The battery is lowered straight down into the drone, and something must catch it and hold it. Datum: the middle of the top of a crossbar, 18 mm wide, just ahead of the pack. The crossbar has two M4 threads, 20 mm apart along its centreline. The pack's front face is 19 mm behind the datum and goes up to 107 mm above the crossbar. It carries a lug, 40 mm wide, that stands out 4.5 mm, with a flat top 61.7 mm above the crossbar and a sloping underside. The tank's wall is 12 mm ahead of the datum.

The pack weighs 9.7 kg and should lock under its own weight. Hold it against 190 N upward. A gloved thumb must free it with 40 N or less. It's wet there at times. We build 1,000 drones a year.

A single PA6-GF30 moulding can be foot, spring and hook at once, so there is no pivot or separate spring to fit.

The spring is an upright leaf, 4 mm thick and 32 mm wide. Its barb overlaps the lug by 3.5 mm, 57.5 mm above the foot. Bending it clear strains the root by 1.5 × 4 × 3.5 / 57.5² = 0.64 %. With a stiffness of about 6 GPa the barb needs 57 N. The thumb tab must be pushed forward, away from the pack. If it ended at 100 mm, about 28 N would be enough, but it would be 7 mm below the pack's top with only 9.5 mm between them, where a gloved thumb needs about 25 mm. So the tab goes up to 135 mm, and the thumb pushes it from above the pack; that takes about 22 N and moves its top about 14 mm, which leaves 4 mm to the tank.

The barb's top slopes, so the descending lug pushes it aside with less than the pack's 95 N. Its underside is square, so an upward pull can't cam it open, and it leaves 0.3 mm of play over the lug. The 4.5 mm foot has two 4.5 mm holes for the crossbar's threads.

The part in CadQuery (millimetres):

```python
"""Battery latch."""

from math import atan2, cos, radians, tan
import cadquery as cq

MID_MEMBER = -104
MEMBER_W = 18
BATTERY_SIZE = (242, 97, 300)
BATTERY_Y = -171.5
CATCH_W, CATCH_T, CATCH_SCREWS, CATCH_H, CATCH_TOP, CATCH_BARB = 32, 4, 10, 62, 135, 3.5  # the battery's latch
Z = cq.Vector(0, 0, 1)


def outline(points, z=0, grow=0):
    """A wire at height z through counterclockwise (x, y) or (x, y, corner radius), offset outward by grow."""
    corners = []
    for before, here, after in zip([points[-1], *points], points, [*points[1:], points[0]]):
        a, b = (cq.Vector(q[0] - p[0], q[1] - p[1], 0).normalized() for p, q in ((before, here), (here, after)))
        spot = cq.Vector(here[0], here[1], z) + (a + b).cross(Z) * (grow / (1 + a.dot(b)))
        if len(here) == 2:
            corners.append([spot])
            continue
        turn = atan2(a.cross(b).z, a.dot(b))
        radius = max(here[2] + (grow if turn > 0 else -grow), 0.6)
        lead = radius * tan(abs(turn) / 2)
        corners.append([spot - a * lead, spot + (b - a).normalized() * (radius / cos(turn / 2) - radius), spot + b * lead])
    edges = []
    for corner, following in zip(corners, [*corners[1:], corners[0]]):
        if len(corner) == 3:
            edges.append(cq.Edge.makeThreePointArc(*corner))
        if (following[0] - corner[-1]).Length > 1e-6:
            edges.append(cq.Edge.makeLine(corner[-1], following[0]))
    return cq.Wire.assembleEdges(edges)


def drafted(points, height, draft):
    """A prism that narrows from z = 0 to height by the draft angle."""
    ends = [outline(points), outline(points, height, -height * tan(radians(draft)))]
    return cq.Workplane(obj=cq.Solid.makeLoft(ends, True))


PACK_FRONT = BATTERY_Y + BATTERY_SIZE[1] / 2 - MID_MEMBER  # from the middle member
CATCH_LUG = CATCH_BARB + 1
CATCH_FOOT = 4.5


def catch_moulding():
    """x forward from the middle member, y up from its top. The pack's weight snaps it over the lug; the barb is square, and 22 N on the tab frees it."""
    back = PACK_FRONT + CATCH_LUG
    front, tip = back + CATCH_T, PACK_FRONT + CATCH_LUG - CATCH_BARB
    profile = [(back, 0, 2), (MEMBER_W / 2, 0), (MEMBER_W / 2, CATCH_FOOT, 1), (front, CATCH_FOOT, 3), (front, CATCH_H + 3.5, 2), (tip + 3.8, CATCH_H + 3.5, 0.6),
               (front, CATCH_H + 16, 10), (front + 4.5, CATCH_TOP, 1.2), (back + 5, CATCH_TOP, 1.2), (back, CATCH_H + 16, 10), (tip, CATCH_H + 3.5),
               (tip, CATCH_H), (back, CATCH_H)]
    half = drafted(profile, CATCH_W / 2, 0.5)
    return half.union(half.mirror("XY"))


screw_holes = (
    cq.Workplane("XZ", origin=(0, CATCH_FOOT + 1, 0))
    .pushPoints([(0, s * CATCH_SCREWS) for s in (-1, 1)])
    .circle(4.5 / 2)
    .extrude(CATCH_FOOT + 2)
)

result = catch_moulding().cut(screw_holes)
```
